When a crane lifts a palletizing robot, two swivel rings on opposite sides of its column carry it, and this piece gives each ring its hold on the 7.9 mm mild steel wall, behind which nothing can be fitted once the column is closed. The ring has an M16 stud 20 mm long and a collar 38 mm across, and its link pulls up along the wall 19 mm outside the collar's seat. Each side takes half of 1,150 kg, 5.6 kN; the piece is painted with the column, and 300 are needed a year.

The wall would give an M16 thread only four turns, and no nut can be put behind it, so the thread needs its own block of steel on the outside. A round one is quickest to make: sawn from bar, turned, drilled and tapped. S235 welds to the wall without special care.

It is 22 mm high, so the whole 20 mm stud engages and stops 2 mm short of the wall. At 50 mm across it leaves 6 mm all round the ring's collar.

The pull acts 22 + 19 = 41 mm from the wall, which makes 230 N m at the weld. A fillet of 6 mm leg all round has a section modulus of about π x 25² x 4.2 = 8,200 mm³, so it sees 28 MPa in bending.

The outer edge has a 2 mm chamfer. The inner edge stays square for the fillet.

The part in OpenSCAD (millimetres):

```openscad
// Eye boss.

$fn = 96;

EYE_BOSS = [50, 22];  // diameter, height
EYE_THREAD = 16;

EYE_PROFILE = [
    [EYE_THREAD / 2, 0],
    [EYE_BOSS[0] / 2, 0],
    [EYE_BOSS[0] / 2, EYE_BOSS[1] - 2],
    [EYE_BOSS[0] / 2 - 2, EYE_BOSS[1]],
    [EYE_THREAD / 2, EYE_BOSS[1]]
];

// Revolves a half section of (radius, z) about an upright axis.
module turned(points) {
    rotate_extrude() polygon(points);
}

turned(EYE_PROFILE);
```
